- Outer facing on the left front of a padded waist belt.
- Datum: the middle of the belt's back, measured along its inner face; heights from the belt's centre line.
- The belt is 4 mm thick and bends round the hip at 101 mm inner radius from 259 to 417 mm.
- Bindings 0.5 mm thick are sewn along both edges of the belt. The free face between them runs from −61 to 52 mm at 250, −52 to 53 at 264, −36 to 44 at 300, −36 to 29 at 361 and −37 to 18 at 409.
- The waist strap is sewn on just ahead of 409 mm. Its pull goes into the belt, not into this piece.
- A decorative sash and a short hem are sewn onto it.
- Rubbing from clothes and a pack; rain.
- 5,000 a year.

No pull reaches this piece, so it only has to resist rubbing and carry the stitches of sash and hem. Cloth of 0.5 mm does that. It is also as thick as the bindings, so the belt's face stays level.

I cut it in one piece from 250 to 409 mm. The belt bends only one way there, so flat cloth goes round the corner without darts. On the outside of the 4 mm belt that takes about 165 mm of cloth.

The upper and lower edges follow the bindings 0.6 mm inside them, so no two layers pile up under the needle. The front edge is about 54 mm high and stops just short of the strap. Those edges lie open to rubbing, and woven cloth cut by a steel-rule die would fray there. So the cloth is polyester, cut by laser: that melts the edge shut, and cuts the curved outline the same every time. The sewing room only has to lay it in place and sew it down.

The model, in build123d:

```python
"""Left wing."""

import math
from build123d import *

HIP_X, HIP_Z = 180, 484  # inner face of a hip drive; height of the hip axis over the lowest strap
TUBE_AT = (-120, 136)
BRACKET_SCREWS = [(-56, 20), (-56, 34)]
CUFF_SCREW_AT = [(20, 17), (10, -30), (-20, -24)]
BELT_H, BELT_BACK, BELT_TAPER, BELT_T = 90, 116, 6, 4
BELT_FLATS, BELT_RADII = (58, 42), (102, 101)  # half the back, the side; rear and front corners
BELT_GAP = 33  # each half of the belt ends this far from the middle, on hook-and-loop tape between lumbar pad and plate, and is drawn out with its side frame
BELT_ROWS = [(BELT_GAP, -45, 45), (110, -54, 54), (190, -68, 54), (236, -72, 57), (264, -58, 59), (300, -42, 50), (361, -42, 35), (409, -43, 24), (428, -43, 20)]  # distance, lower and upper edge
BINDING, WEB_T_STRAP, WEBBING, CLOTH_T, SHELL_T = 6, 0.8, 38, 0.5, 0.3
TAILS = dict(waist=140, cuff=70, shin=60, sewn=22)  # spare webbing beyond each buckle's bar; the belt's is tucked in behind its pad
WING, SASH = (250, 409), [(288, 41, 45), (306, 8, 42), (339, -36, -8), (360, -36, -33)]
BUCKLE = (64, 45, 8)
LOOP_R = 1.6
CUFF_HOOP = (8, 20, 50, -8)
CUFF_T = 4
CUFF_BAND = 25
STIFFENER_T = 2
PLATE_T = 2
STIFFENER, STIFFENER_R = [(0, -35, 13), (10, -36, 15), (20, -35, 23), (25, -33, 22), (35, -25, 13), (46, -13, 9)], 13  # a wide flat, and arms that bend round the thigh
SLEEVE_NUT = (6, 15, 0.8)
RIVET_HOLE = 3.1
RIVET_AT = (-5.5, 5.5)
CUFF_FRONT = [(-182, -28, 52), (-150, -38, 62), (-118, -44, 62), (-75, -50, 52), (-30, -57, 50), (30, -57, 48)]
CUFF_REAR = [(31, -57, 48), (90, -46, 58), (150, -10, 90), (205, 0, 110), (250, -20, 76), (286, -24, 42)]
CUFF_SLING = [(40, -62, 10), (120, -78, 14), (200, -82, 14), (262, -76, 6), (300, -36, 10)]
SHIN_HOOP, CALF_T = (4, 20, 39, 0), 4
CALF_PAD, CALF_PLATE = (-46, 112, 84), (-40, 100, 48)  # from, to, height
CALF_VENTS = [(-24, 0, 16), (46, 0, 20), (76, 0, 24)]
PULL_TAB = (26, 14, 24)
FOLD_SLOPE, FOLD_RUN, NIP = 35, (3, 9), 0.15  # a strap runs straight up to its bar, and comes back down onto itself; a second bar presses the tail this far
LUMBAR_SCREWS = [(x, y) for x in (-25, 25) for y in (-50, -24)]


def slant(angle):
    return math.tan(math.radians(angle))


def rod(at, along, d, length):
    return Solid.make_cylinder(d / 2, length, Plane(at, z_dir=along))


def blend(rows, x):
    """The row at x, on curves that pass through the given rows and never overshoot them."""
    rates = [[(v - u) / (b[0] - a[0]) for u, v in zip(a, b)] for a, b in zip(rows, rows[1:])]
    slopes = [rates[0], *([2 * p * q / (p + q) if p * q > 0 else 0 for p, q in zip(a, b)] for a, b in zip(rates, rates[1:])), rates[-1]]
    k = max([0, *(i for i in range(len(rows) - 1) if rows[i][0] <= x)])
    h = rows[k + 1][0] - rows[k][0]
    t = (x - rows[k][0]) / h
    return [(1 + 2 * t) * (1 - t) ** 2 * a + t * (1 - t) ** 2 * h * p + t * t * (3 - 2 * t) * b + t * t * (t - 1) * h * q for a, b, p, q in zip(rows[k], rows[k + 1], slopes[k], slopes[k + 1])][1:]


def walk(path, s):
    """The place at distance s along a path; a negative s goes the other way round."""
    at, way, left = Location(), math.copysign(1, s), abs(s)
    for k, (length, fan, roll) in enumerate(path):
        part = way * (left if k == len(path) - 1 else min(left, length)) / length
        radius = length / math.radians(roll or fan or 1)
        if roll:
            at *= Pos(0, 0, -radius) * Rot(0, roll * part, 0) * Pos(0, 0, radius)
        else:
            at *= Pos(0, radius) * Rot(0, 0, fan * part) * Pos(0, -radius) if fan else Pos(length * part, 0)
        left -= length
        if left <= 0:
            break
    return at


def corner(count, taper):
    """Fan of a flat and roll of a corner that close a hoop of count flats, which lean in by taper."""
    half, lean = math.pi / count, math.radians(taper)
    return 2 * math.degrees(math.atan(math.sin(lean) * math.tan(half))), 2 * math.degrees(math.asin(math.cos(lean) * math.sin(half)))


def hoop(count, flat, radius, taper):
    fan, roll = corner(count, taper)
    return [(flat / 2, fan / 2, 0), *[(radius * math.radians(roll), 0, roll), (flat, fan, 0)] * count]


def span(path):
    return sum(step[0] for step in path)


def looped(path, rise, tail):
    """A strap's path: at its end it folds round a buckle's bar, and runs back for tail, rise above itself."""
    back = [(length + math.radians(roll) * rise, fan, -roll) for length, fan, roll in path[::-1]]
    count = next(k for k in range(len(back)) if span(back[:k + 1]) >= tail)
    share = (tail - span(back[:count])) / back[count][0]
    return [*path, (math.pi * abs(rise) / 2, 0, math.copysign(180, -rise)), *back[:count], tuple(v * share for v in back[count])]


def short_of(path, length):
    """The path without so much of its last step."""
    return [*path[:-1], tuple(v * (1 - length / path[-1][0]) for v in path[-1])]


def fold(depth):
    """The steps round a bar and back down onto a strap whose outer face lies depth above the path. They end FOLD_RUN short of the bar."""
    radius, turn = depth + LOOP_R, math.radians(FOLD_SLOPE)
    slope = ((radius + 1) * math.cos(turn) + radius - 1 - 2 * depth - 0.1) / math.sin(turn)
    return [(radius * (math.pi + turn), 0, -180 - FOLD_SLOPE), (slope, 0, 0), (turn, 0, FOLD_SLOPE), (FOLD_RUN[1] - (radius + 1) * math.sin(turn) - slope * math.cos(turn), 0, 0)]


def clasped(half, lift):
    """A leg strap on half a hoop. Gives its path, the distance to its fold, and where its bar and the bar that nips its tail lie (x, z) from the middle of the last flat."""
    depth, (flat, fan, _) = lift + WEB_T_STRAP, half[-1]
    out = [*short_of(half[:-1], sum(FOLD_RUN) - 1), (FOLD_RUN[0], fan / 2, 0)]
    back = [(length + math.radians(roll) * (2 * depth + 0.1), fan, -roll) for length, fan, roll in out[::-1]]
    path, middle = [*out, (FOLD_RUN[1], 0, 0), *fold(depth), *back], walk(half, span(half) - flat / 2).inverse()
    bars = [(middle * walk(path, span(out) + x) * Pos(0, 0, depth + z)).position for x, z in ((FOLD_RUN[1], LOOP_R), (1, WEB_T_STRAP + LOOP_R - NIP))]
    return path, span(path[:len(out) + 2]), [(-p.X, p.Z) for p in bars]


def edges_of(path, rows, radius, count=6):
    """The stretches of a panel between its bends, each as a row of stations (distance, lower edge, upper edge). radius rounds the ends."""
    first, last = rows[0][0], rows[-1][0]
    marks = [way * span(path[:k + 1]) for k in range(len(path)) for way in (1, -1)] + [row[0] for row in rows] + [first + radius, last - radius]
    kept = [first]
    for s in sorted(s for s in marks if first < s < last - 0.2):
        kept += [s] * (s - kept[-1] > 0.2)
    stretches = []
    for a, b in zip(kept, [*kept[1:], last]):
        spots = [a + (b - a) * k / count for k in range(count + 1)]
        for end, way in ((first, 1), (last, -1)):
            if radius and abs((a + b) / 2 - end) < radius:
                p, q = (math.acos(1 - abs(s - end) / radius) for s in (a, b))
                spots = [end + way * radius * (1 - math.cos(p + (q - p) * k / count)) for k in range(count + 1)]
        cut = [radius - math.sqrt(max(radius ** 2 - max(radius - min(s - first, last - s), 0) ** 2, 0)) for s in spots]
        stretches.append([(s, blend(rows, s)[0] + c, blend(rows, s)[1] - c) for s, c in zip(spots, cut)])
    return stretches


def panel(path, rows, lift, thick, radius=0, holes=()):
    """A piece of cloth or sheet on a path, lift above it. holes: (distance, across, diameter)."""
    faces, ends = [], []
    for stretch in edges_of(path, rows, radius):
        rings = [[(walk(path, s) * Pos(0, y, z)).position for y, z in ((low, lift), (high, lift), (high, lift + thick), (low, lift + thick))] for s, low, high in stretch]
        rails = [Edge.make_spline([ring[k] for ring in rings], parameters=list(range(7))) for k in range(4)]
        faces += [Face.make_surface_from_curves(rails[k - 1], rails[k]) for k in range(4)]
        ends += [rings[0], rings[-1]]
    with BuildPart() as part:
        add(Solid(Shell(faces + [Face(Wire.make_polygon(ends[k])) for k in (0, -1)])))
        for s, y, d in holes:
            add(walk(path, s) * rod((0, y, lift - 1), (0, 0, 1), d, thick + 2), mode=Mode.SUBTRACT)
    return part.part


def strip(first, last, width, middle=0):
    return [(s, middle - width / 2, middle + width / 2) for s in (first, last)]


def both_ways(rows):
    return [(-s, low, high) for s, low, high in rows[:0:-1]] + rows


def other_side(rows):
    return [(-s, low, high) for s, low, high in rows[::-1]]


def stiffener_path():
    """The cuff's hoop, with a tighter first corner and longer flats beside it."""
    flat, (_, _, roll) = hoop(*CUFF_HOOP)[:2]
    more = ((CUFF_HOOP[2] - STIFFENER_R) * slant(roll / 2), 0, 0)
    return [flat, more, (STIFFENER_R * math.radians(roll), 0, roll), more]


STIFFENER_PATH = stiffener_path()


def belt_path(front):
    fan, roll = corner(4, BELT_TAPER)
    return [(BELT_FLATS[0], fan / 2, 0), (BELT_RADII[0] * math.radians(roll), 0, roll), (BELT_FLATS[1], fan, 0), (BELT_RADII[1] * math.radians(roll), 0, roll), (front, fan / 2, 0)]


BELT = Location(Plane((0, BELT_BACK, HIP_Z + BELT_H), x_dir=(-1, 0, 0), z_dir=(0, 1, 0))) * Rot(-BELT_TAPER, 0, 0)  # the middle of its back; it runs on to the right side
NEAR, FAR = ((BELT * walk(belt_path(n), span(belt_path(n)))).position.X for n in (10, 60))
BELT_FRONT = 10 + 50 * NEAR / (NEAR - FAR)  # half the front, which ends in the middle
BELT_PATH, CUFF_PATH, SHIN_PATH = belt_path(BELT_FRONT), hoop(*CUFF_HOOP), hoop(*SHIN_HOOP)
BUCKLE_BAR_X = BUCKLE[0] / 2 - 11
WAIST_STRAP = looped(short_of([(length + math.radians(roll) * BELT_T, fan, roll) for length, fan, roll in BELT_PATH], BUCKLE_BAR_X - 0.4), -BELT_T, TAILS["waist"])  # on the belt's outer face
WAIST_ROOT = WING[1] + 0.3 + sum(math.radians(roll) for length, fan, roll in BELT_PATH) * BELT_T
CUFF_STEP, SHIN_STEP = span(CUFF_PATH[1:3]), span(SHIN_PATH[1:3])
CUFF_LIFT, SHIN_LIFT = CUFF_T, CALF_T + PLATE_T
CUFF_STRAP, CUFF_FOLD, CUFF_BARS = clasped(CUFF_PATH[:9], CUFF_LIFT)  # one end is sewn round the catch, the other is drawn through the buckle
SHIN_STRAP, SHIN_FOLD, SHIN_BARS = clasped(SHIN_PATH[:5], SHIN_LIFT)
CUFF_STRIP = strip(-CUFF_FOLD - TAILS["cuff"], CUFF_FOLD + TAILS["sewn"], CUFF_BAND)
BOX = Location(Plane((0, TUBE_AT[1], HIP_Z - TUBE_AT[0]), x_dir=(-1, 0, 0), z_dir=(0, 1, 0))) * Rot(-BELT_TAPER, 0, 0)  # on the rear tube's axis: Y up, Z backward
BOX_ON_BELT = (BELT.inverse() * BOX).position
BACK_FAN_R = BELT_PATH[0][0] / math.radians(BELT_PATH[0][1])  # the belt's back, laid flat, curves at this radius
LUMBAR_HOLES = [(BACK_FAN_R * math.atan2(x, v), BACK_FAN_R - math.hypot(x, v)) for x, y in LUMBAR_SCREWS for v in [BACK_FAN_R - BOX_ON_BELT.Y - y]]
HIP_FRAMES = {side: Location(Plane((side * HIP_X, 0, HIP_Z), x_dir=(0, 0, -1), z_dir=(side, 0, 0))) for side in (1, -1)}
BELT_SIDE = (HIP_FRAMES[1].inverse() * BELT * walk(BELT_PATH, -span(BELT_PATH[:2]) - BELT_FLATS[1] / 2) * Pos(0, 0, BELT_T)).position


def on_belt(x, y):
    """Distance along the belt, and height on it, of the place behind a point of the left hip frame."""
    s, point = -span(BELT_PATH[:2]), HIP_FRAMES[1] * Pos(x, y, BELT_SIDE.Z)
    for _ in range(4):
        off = ((BELT * walk(BELT_PATH, s)).inverse() * point).position
        s += off.X
    return s, off.Y


KEY_HOLES = [(*on_belt(*screw_at), 9) for screw_at in BRACKET_SCREWS]  # the brackets' screws are reached through these


def rim_rows(edge):
    spots = sorted({BELT_GAP + 18, BELT_GAP + 45, *(row[0] for row in BELT_ROWS[1:-1]), WING[1]})
    return [(s, *sorted((v, v + (BINDING if edge == 0 else -BINDING)))) for s in spots for v in [blend(BELT_ROWS, s)[edge]]]


WING_ROWS = [(s, low + BINDING + 0.6, high - BINDING - 0.6) for s in (WING[0], *(row[0] for row in BELT_ROWS if WING[0] < row[0] <= WING[1])) for low, high in [blend(BELT_ROWS, s)]]
WAIST_Y = -4  # middle of the webbing
PANELS = {
    "back_pad": (BELT_PATH, strip(1 - BELT_GAP, BELT_GAP - 1, 68), 0, BELT_T, 6, [(x, y, 7) for x, y in LUMBAR_HOLES]),  # between the two halves
    "right_wing": (BELT_PATH, WING_ROWS, BELT_T, CLOTH_T, 0),
    "left_wing": (BELT_PATH, other_side(WING_ROWS), BELT_T, CLOTH_T, 0),
    "right_sash": (BELT_PATH, SASH, BELT_T + CLOTH_T, CLOTH_T, 0),
    "left_sash": (BELT_PATH, other_side(SASH), BELT_T + CLOTH_T, CLOTH_T, 0),
    "right_waist_strap": (WAIST_STRAP, strip(WAIST_ROOT, span(WAIST_STRAP), WEBBING, WAIST_Y), 0, WEB_T_STRAP, 0),
    "left_waist_strap": (WAIST_STRAP, other_side(strip(WAIST_ROOT, span(WAIST_STRAP), WEBBING, WAIST_Y)), 0, WEB_T_STRAP, 0),
    "lumbar_plate": (BELT_PATH, strip(-72, 72, 68), BELT_T, PLATE_T, 20, [(x, y, 3.2) for x, y in LUMBAR_HOLES] + [(x, 0, 30) for x in (-48, 0, 48)]),
    "lumbar_pad": (BELT_PATH, strip(-100, 100, 80), -BELT_T, BELT_T, 24),
    "cuff_stiffener": (STIFFENER_PATH, both_ways(STIFFENER), CUFF_T + WEB_T_STRAP, STIFFENER_T, 8, [(side * s, h, 4.3) for s, h in CUFF_SCREW_AT for side in (1, -1)] + [(s, 0, RIVET_HOLE) for s in RIVET_AT]),
    "calf_pad": (SHIN_PATH, strip(*CALF_PAD), 0, CALF_T, 22),
    "calf_plate": (SHIN_PATH, strip(*CALF_PLATE), CALF_T, PLATE_T, 18, [(0, 0, SLEEVE_NUT[0] + 0.2), *CALF_VENTS]),
    "shin_strap": (SHIN_STRAP, strip(-SHIN_FOLD - TAILS["shin"], SHIN_FOLD + TAILS["sewn"], WEBBING), SHIN_LIFT, WEB_T_STRAP, 0, [(SHIN_STEP, 0, SLEEVE_NUT[0] + 0.2)]),
    **{name: (CUFF_STRAP, rows, CUFF_LIFT, WEB_T_STRAP, 0, [(s - side * CUFF_STEP, 0, RIVET_HOLE) for s in RIVET_AT])
       for name, side, rows in (("left_cuff_strap", 1, CUFF_STRIP), ("right_cuff_strap", -1, other_side(CUFF_STRIP)))},
    "pull_tab": ([(PULL_TAB[0], 0, 0), *fold(CLOTH_T)], strip(0, PULL_TAB[0] + span(fold(CLOTH_T)) + 6, PULL_TAB[1]), 0, CLOTH_T, 0),
    "hanging_loop": ([(10, 0, 0), (math.pi * (1 + LOOP_R), 0, -180), (22, 0, 0)], strip(-12, 32 + math.pi * (1 + LOOP_R), 15), 0, 1, 0),
}
LEFT_PANELS = {
    "belt_pad": (BELT_PATH, other_side(BELT_ROWS), 0, BELT_T - SHELL_T, 16, KEY_HOLES),
    "belt_shell": (BELT_PATH, other_side(BELT_ROWS), BELT_T - SHELL_T, SHELL_T, 16, KEY_HOLES),  # a low-stretch weave that carries the belt's loads to the bracket
    "lower_binding": (BELT_PATH, other_side(rim_rows(0)), BELT_T, CLOTH_T, 0),
    "upper_binding": (BELT_PATH, other_side(rim_rows(1)), BELT_T, CLOTH_T, 0),
    "cuff_front": (CUFF_PATH, CUFF_FRONT, 0, CUFF_T, 18, [(s, h, 9.2) for s, h in CUFF_SCREW_AT]),
    "cuff_rear": (CUFF_PATH, CUFF_REAR, 0, CUFF_T, 18),
    "cuff_sling": (CUFF_PATH, CUFF_SLING, -SHELL_T, SHELL_T, 10),
}
for name, entry in LEFT_PANELS.items():
    PANELS["left_" + name], PANELS["right_" + name] = entry, (entry[0], other_side(entry[1]), *entry[2:5], *([(-s, h, d) for s, h, d in holes] for holes in entry[5:]))

result = panel(*PANELS['left_wing'])
```
